- Removable rear cover of a robot's torso. It guides cooling air, and behind it lie fuses and two lifting points at (x, z) = (±62, 656).
- Datum: waist axis at bench height; x left, y back, z up; mm.
- Mounting plate: rear face y = 45.35, M4 threads at (±48, 420) and (±48, 640).
- Fan: 57 mm opening in the plate at z = 545; it blows backward, 28 m³/h when nothing throttles it.
- Fresh air enters the torso through a 64 x 50 window in the plate at z = 455, and must not mix with the warm air.
- Fuse block on the plate: 106 wide, 16 deep, z = 484 to 512.
- Side covers start at x = ±86.3, a collar at z = 708.3; the torso floor ends at z = 385.
- Hands may lean on it. Laboratory air, up to 35 °C.
- Fuses are changed with a hex key, without removing other covers.
- 50 a year.

Fan air must leave without being drawn in again, so the panel has its own duct, printed in one piece with it. That and the small number favour sintered PA12; the general wall is 3 mm.

The duct is 62 mm wide and 58 mm high inside, with walls of 1.6 mm, and ends 0.6 mm off the plate. Its height is held down because the fuse block ends at z = 512: the duct's underside lies 2.4 mm above it.

Seven slots of 60 x 3.5 mm let the air out, about 1,450 mm². At 28 m³/h it would leave at 0.0078 / 0.00145 = 5.4 m/s; the slots throttle the fan, so it is slower. Seven equal slots round z = 450 feed the window in the plate.

A foam strip seals the gap at the duct's end. Open all round, the gap would measure 240 x 0.6 = 144 mm², a tenth of the outlet slots, and warm air would leak through it toward the window. Before the panel is first fitted, self-adhesive strip of soft closed-cell foam, 3 mm wide and 1 mm thick, is stuck on the plate as a frame, 61 x 57 mm inside and centred on the fan's opening. The duct's edge presses it to 0.6 mm. The frame clears the fuse block by 1.5 mm and stays on the plate when the panel comes off.

Four 14 mm bosses stand on the plate and carry a leaning hand. Their deep counterbores leave 3.5 mm under the M4 heads. With those four screws out, fuses and lifting points are free. The panel's edges leave seams of 0.6 mm to the side covers and the collar.

CAD program (CadQuery, mm):

```python
"""Back panel."""

import math
import cadquery as cq

WAIST_Z = 386  # output face of the waist module
SEAM = 0.6  # between covers
WALL = 3  # of covers
CLEARANCE = {1.6: 2, 2: 2.4, 2.5: 2.9, 3: 3.4, 4: 4.5, 5: 5.5}
PLATE_T = 6.35
TORSO_ROWS = ((385, 97, -93, 63, 3.5), (430, 102, -100, 66, 3.5), (500, 116, -108, 74, 3.5), (580, 135, -117, 84, 3.5), (650, 147, -112, 84, 3.5),
              (690, 144, -96, 74, 3.4), (710, 134, -76, 62, 3), (727, 90, -64, 48, 2.5), (743, 60, -61, 41, 2.1), (753, 48, -59, 37, 2))
BACK_X = 86
BACK_TOP = 708
SPINE_Y = 39  # front face of the mounting plate
BACK_BOSSES = ((-48, 420), (48, 420), (-48, 640), (48, 640))
COMPUTER_Z = 545
CONTROLLER_Z = 450


def distances(steps):
    """The distance from the start to each end of a step."""
    run = [0]
    for step in steps:
        run.append(run[-1] + step)
    return run


def even(rows, count):
    """Rows at even steps, on curves that pass through the given ones without overshooting."""
    steps = [math.hypot(b[0] - a[0], max(abs(v - u) for u, v in zip(a[1:-1], b[1:-1]))) for a, b in zip(rows, rows[1:])]
    rates = [[(v - u) / h for u, v in zip(a, b)] for a, b, h in zip(rows, rows[1:], steps)]
    slopes = [rates[0], *([2 * p * q / (p + q) if p * q > 0 else 0 for p, q in zip(a, b)] for a, b in zip(rates, rates[1:])), rates[-1]]
    run, out = distances(steps), []
    for i in range(count):
        s = i * run[-1] / (count - 1)
        k = min(sum(r <= s for r in run), len(steps)) - 1
        t, h = (s - run[k]) / steps[k], steps[k]
        out.append([(1 + 2 * t) * (1 - t) ** 2 * a + t * (1 - t) ** 2 * h * p + t * t * (3 - 2 * t) * b + t * t * (t - 1) * h * q
                    for a, b, p, q in zip(rows[k], rows[k + 1], slopes[k], slopes[k + 1])])
    return out


def oval(z, half, front, back, fullness):
    """A superellipse that starts at the back."""
    bend = lambda v: math.copysign(abs(v) ** (2 / fullness), v)
    fine = [cq.Vector(-half * bend(math.sin(t)), (front + back) / 2 + (back - front) / 2 * bend(math.cos(t)), z)
            for t in (k * math.pi / 400 for k in range(801))]
    run = distances((b - a).Length for a, b in zip(fine, fine[1:]))
    points = []
    for k in range(28):
        s = run[-1] * k / 28
        i = sum(r <= s for r in run) - 1
        points.append(fine[i] + (fine[i + 1] - fine[i]) * ((s - run[i]) / (run[i + 1] - run[i])))
    return cq.Wire.assembleEdges([cq.Edge.makeSpline(points, periodic=True, parameters=list(range(29)))])


def skin(rows, wall=0.0):
    """A smooth body along z; with wall, the room inside it."""
    rows = even(rows, 16)
    if wall:
        near = [(rows[max(k - 1, 0)], rows[min(k + 1, len(rows) - 1)]) for k in range(len(rows))]
        thick = lambda a, b, i: wall * min(math.hypot(1, (b[i] - a[i]) / (b[0] - a[0])), 4)
        rows = [[r[0], r[1] - thick(a, b, 1), r[2] + thick(a, b, 2), r[3] - thick(a, b, 3), r[4]] for r, (a, b) in zip(rows, near)]
        rows[0][0] -= 1
        rows[-1][0] += 1
    return cq.Workplane(obj=cq.Solid.makeLoft([oval(*r) for r in rows]))


FAN_S = 60  # side of the square frame
SPINE_OUT = SPINE_Y + PLATE_T


def facing_back(y, z=0):
    """A workplane in (x, z); negative extrusions go towards the back."""
    return cq.Workplane("XZ", origin=(0, y, z))


def duct(wall):
    y = SPINE_OUT + SEAM  # A foam strip on the plate fills the gap
    return (
        facing_back(y, COMPUTER_Z)
        .rect(FAN_S + 2 + 2 * wall, FAN_S - 2 + 2 * wall)
        .extrude(y - 120)
        .edges("|Y")
        .fillet(2 + wall)
    )


panel = (
    skin(TORSO_ROWS)
    .cut(skin(TORSO_ROWS, WALL))
    .intersect(
        cq.Workplane(origin=(0, 0, WAIST_Z - 0.5))
        .box(2 * BACK_X - SEAM, 200, BACK_TOP - SEAM / 2 - WAIST_Z + 0.5, centered=(True, False, False))
    )
)

# Bosses and duct, cut off inside the wall
limit = skin(TORSO_ROWS, WALL / 2)
bosses = facing_back(SPINE_OUT).pushPoints(BACK_BOSSES).circle(14 / 2).extrude(SPINE_OUT - 120)
panel = panel.union(bosses.intersect(limit))
panel = panel.union(duct(1.6).cut(duct(0)).intersect(limit))

# Screw holes, with room for the heads
screws = facing_back(SPINE_OUT - 1).pushPoints(BACK_BOSSES).circle(CLEARANCE[4] / 2).extrude(-11)
heads = facing_back(SPINE_OUT + 3.5).pushPoints(BACK_BOSSES).circle(8.5 / 2).extrude(SPINE_OUT + 3.5 - 120)
panel = panel.cut(screws).cut(heads)

# The outlets of the fan, and its inlets low down
slots = (
    facing_back(50)
    .pushPoints([(0, z + 8 * k) for z in (COMPUTER_Z, CONTROLLER_Z) for k in range(-3, 4)])
    .rect(60, 3.5)
    .extrude(50 - 120)
    .edges("|Y")
    .fillet(1.7)
)

result = panel.cut(slots)
```
